- Job: lead a robot's harness up through the middle of its greased base reducer, and keep the grease out of it.
- Datum: the underside of the reducer's fixed carrier; heights count upwards.
- The carrier has an 80 mm bore, 47 mm long, four M6 threads on a 97 mm circle and an O-ring of 83 × 2 mm in its underside. Below it, 120 mm across is free.
- Above the carrier, a gear with an 83 mm bore turns round the pipe.
- A turning 80 × 100 × 10 mm lip seal sits from 141 to 151 mm. Above it, the turning housing's bore is 84 mm wide and opens into a cable room at 157 mm.
- The harness is two bundles, 24 and 18 mm thick, which twist by half a turn each way.
- Turning speed 175°/s; grease outside, dry inside.
- Quantity: 300 a year.

The pipe is a spigot, a seal track and a cable guide in one, so all its faces must be concentric. Turning it from hollow bar does that.

The outside is 79.96 mm. It slides into the carrier's 80 mm bore, suits the 80 mm seal and leaves 1.5 mm to the gear. The seal rubs at only 3.05 rad/s × 40 mm = 0.12 m/s, so plain C45 serves without hardening.

A 70 mm bore leaves a 5 mm wall and room for both bundles to twist. The flange, 112 mm across and 6 mm thick, covers the O-ring and takes four M6 screws from below.

The top ends at 156 mm, past the seal and 1 mm below the cable room. Chamfers of 1.5 mm at the ends protect the cables. Such a chamfer wouldn't protect the seal's lip during fitting: the top end enters from the lip's open side, and 1.5 mm at 45° narrows only to 76.96 mm, where an 80 mm seal needs 30° at most, down to 75.5 mm. So the top's outer edge is a 30° taper 3.9 mm long, with its corner rounded to a radius of 2 mm. The rounding starts at 151.6 mm, still above the seal.

CAD program (build123d, mm):

```python
"""J1 cable pipe. The underside of the reducer's carrier, from which heights count, is at z = 180."""

import math
from typing import NamedTuple
from build123d import *

X, Y, Z = Vector(1, 0, 0), Vector(0, 1, 0), Vector(0, 0, 1)
LEAD_IN = 0.5


class Flat(NamedTuple):
    """A milled face that looks along way. A sunk one lies between walls and has an opening in its middle."""
    way: Vector
    at: tuple
    size: tuple
    over: float = 5
    turn: float = 0
    sunk: bool = False


class Seat(NamedTuple):
    """A round recess with its floor at 'at'. opening: the hole that is there before; spigot: what stays in its middle, round or squared."""
    way: Vector
    at: tuple
    d: float
    depth: float
    opening: float = 0
    fit: bool = False
    spigot: float = 0
    lead_in: float = LEAD_IN
    squared: bool = False


class Groove(NamedTuple):
    """A ring groove between two diameters, with its floor at 'at': in a face, or undercut in the wall of a bore."""
    way: Vector
    at: tuple
    inner: float
    outer: float
    depth: float
    undercut: bool = False


class Holes(NamedTuple):
    """Holes that start at points: drilled, tapped, reamed, reamed to the bottom for a gauge, or sunk with a flat bottom."""
    way: Vector
    points: list
    kind: str
    d: float
    depth: float


class Round(NamedTuple):
    """A turned shape along z from start: (diameter, to) for each step, outside and inside."""
    start: float
    outside: list
    inside: list = []
    edge: float = 0.5


def spots(way, level, pairs):
    """Points on a plane square to an axis; pairs are the other two coordinates, in the order x, y, z."""
    return [Vector((level, u, v) if way.X else (u, level, v) if way.Y else (u, v, level)) for u, v, *_ in pairs]


def polar(radius, angle, centre=(0, 0)):
    return centre[0] + radius * math.cos(math.radians(angle)), centre[1] + radius * math.sin(math.radians(angle))


def circle(diameter, count, centre=(0, 0), first=None):
    """Evenly spaced places that straddle the u axis, unless the first angle is given."""
    return [polar(diameter / 2, (180 / count if first is None else first) + k * 360 / count, centre) for k in range(count)]


def oblong(u0, u1, v0, v1, r=0):
    return [(u0, v0, r), (u1, v0, r), (u1, v1, r), (u0, v1, r)]


def holes(way, level, pairs, kind, d, depth):
    return Holes(way, spots(way, level, pairs), kind, d, depth)


def on_plane(plane, pairs, height=0):
    return [plane.from_local_coords((u, v, height)) for u, v, *_ in pairs]


PITCH = {4: 0.7, 5: 0.8, 6: 1, 8: 1.25, 10: 1.5, 12: 1.75, 14: 2, 16: 2, 20: 2.5, 36: 1.5, 40: 1.5}
CLEAR = {4: 4.5, 5: 5.5, 6: 6.6, 8: 9, 10: 11, 12: 13.5, 14: 15.5, 16: 17.5, 20: 24}  # ISO 273
FACE_MILL, DRILL_POINT, JIG_POINT = 63, 140, 118
PILOT_PLAY = 0.04
SEAL_TAPER = (75.5, 30, 2)  # leads the seal's lip onto the top of J1's pipe: end diameter, degrees, the corner's radius
PIPE_HOLES = {"J1": circle(97, 4), "J3": circle(72, 4)}
PIPES = {"J1": Round(174, [(112, 180), (80 - PILOT_PLAY, 336)], [(70, 336)], 1.5), "J3": Round(-128, [(56 - PILOT_PLAY, 134), (86, 140)], [(48, 140)], 1.5)}
PIPE_CUTS = {"J1": [holes(-Z, 174, PIPE_HOLES["J1"], "drill", CLEAR[6], 7)], "J3": [holes(Z, 140, PIPE_HOLES["J3"], "drill", CLEAR[6], 7)]}


def frame(way, at=(0, 0, 0), turn=0):
    """A place whose z points along way."""
    return Plane(Vector(at), Y if abs(way.X) > 1e-9 else X, way).location * Rot(0, 0, turn)


def outline(points, corners):
    """The face through points; a third number in a corner is its radius."""
    stops = []
    for k, (here, corner) in enumerate(zip(points, corners)):
        back, on = (points[k - 1] - here).normalized(), (points[(k + 1) % len(points)] - here).normalized()
        radius, half = corner[2] if len(corner) > 2 else 0, math.radians(back.get_angle(on)) / 2
        reach = radius / math.tan(half)
        stops.append((here + back * reach, here + (back + on).normalized() * (radius / math.sin(half) - radius), here + on * reach) if radius else (here,))
    edges = []
    for stop, following in zip(stops, stops[1:] + stops[:1]):
        edges += [Edge.make_three_point_arc(*stop)] if len(stop) > 1 else []
        edges.append(Edge.make_line(stop[-1], following[0]))
    return Face(Wire(edges))


def sketch(way, level, corners):
    return outline(on_plane(way, corners, level) if isinstance(way, Plane) else spots(way, level, corners), corners)


def turns(corners):
    """For each corner: its place, the ways in and out, the inward side, and whether it is convex."""
    points = spots(Z, 0, corners)
    side = math.copysign(1, sum(a.cross(b).Z for a, b in zip(points, points[1:] + points[:1])))
    for k, here in enumerate(points):
        into, out = (here - points[k - 1]).normalized(), (points[(k + 1) % len(points)] - here).normalized()
        yield here, into, out, side, into.cross(out).Z * side > 0


def section_of(shape):
    """The half section (radius, z) of a turned shape, with its outer corners chamfered."""
    def run(steps):
        starts = [shape.start] + [to for _, to in steps]
        return [(d / 2, z) for (d, to), start in zip(steps, starts) for z in (start, to)]

    end = shape.outside[-1][1]
    inside = shape.inside if shape.inside and shape.inside[-1][1] == end else shape.inside + [(0, end)]
    sharp, section = run(shape.outside) + run(inside)[::-1], []
    for k, (here, into, out, _, convex) in enumerate(turns(sharp)):
        edge = min(shape.edge, 0.4 * math.dist(sharp[k], sharp[k - 1]), 0.4 * math.dist(sharp[k], sharp[(k + 1) % len(sharp)]))
        section += [(p.X, p.Y) for p in ((here - into * edge, here + out * edge) if convex and here.X and edge else (here,))]
    return section


def spun(way, section, centre=(0, 0), mode=Mode.ADD):
    """Revolves a half section about an axis along way."""
    face = outline(spots(Y, 0, section), section)
    add(frame(way, spots(way, 0, [centre])[0], 7) * revolve(face, Axis.Z, mode=Mode.PRIVATE), mode=mode)


def tap_drill(d):
    return round(d - PITCH[d] + 0.01, 1)


def drilled(cut):
    """Diameter and full depth of the drill that opens a hole."""
    return {"tap": lambda: (tap_drill(cut.d), cut.depth + 2 * PITCH[cut.d]), "ream": lambda: (cut.d - 0.2, cut.depth + 1), "gauge": lambda: (cut.d - 0.2, cut.depth)}.get(cut.kind, lambda: (cut.d, cut.depth))()


def cutters(cut):
    """The room that a cut takes."""
    if isinstance(cut, Flat):
        u, v = cut.size[0] / 2, cut.size[1] / 2
        return [frame(cut.way, cut.at, cut.turn) * Solid.extrude(sketch(Z, 0, oblong(-u, u, -v, v, FACE_MILL / 2)), Z * cut.over)]
    if isinstance(cut, Groove):
        return [frame(cut.way, cut.at, 11) * Solid.revolve(sketch(Y, 0, oblong(cut.inner / 2, cut.outer / 2, 0, cut.depth)), 360, Axis.Z)]
    r = cut.d / 2
    if isinstance(cut, Seat) and cut.squared:
        return [frame(cut.way, cut.at, turn) * Solid.extrude(sketch(Z, 0, oblong(cut.spigot / 2, r, -cut.spigot / 2 + 1, cut.spigot / 2 - 1)), Z * cut.depth) for turn in range(45, 360, 90)]
    if isinstance(cut, Seat):
        lead, inner = cut.lead_in * cut.fit, cut.spigot / 2
        section = ([(inner, 0), (r, 0), (r, cut.depth), (inner - lead, cut.depth), (inner, cut.depth - lead)] if inner
                   else [(0, 0), (r, 0), (r, cut.depth - lead), (r + lead, cut.depth), (0, cut.depth)])
        points = [cut.at]
    else:
        d, depth = drilled(cut)
        tip = 0 if cut.kind == "sink" else d / 2 / math.tan(math.radians((JIG_POINT if cut.kind == "gauge" else DRILL_POINT) / 2))
        section, points = [(0, 0), (r, 0), (r, -cut.depth), (d / 2, -cut.depth), (d / 2, -depth), (0, -depth - tip)], cut.points
    shape = Solid.revolve(sketch(Y, 0, list(dict.fromkeys(section))), 360, Axis.Z)
    return [frame(cut.way, at, 11) * shape for at in points]


def machine(cuts):
    for cut in cuts:
        add(cutters(cut), mode=Mode.SUBTRACT)


axis = "J1"
shape = PIPES[axis]
cuts = PIPE_CUTS[axis]
(d, top), (tip, angle, corner) = shape.outside[-1], SEAL_TAPER
section = section_of(shape)
section[5:7] = [(d / 2, top - (d - tip) / 2 / math.tan(math.radians(angle)), corner), (tip / 2, top)]  # in place of the top's outer chamfer

with BuildPart() as piece:
    spun(Z, section)
    machine(cuts)

result = piece.part
```
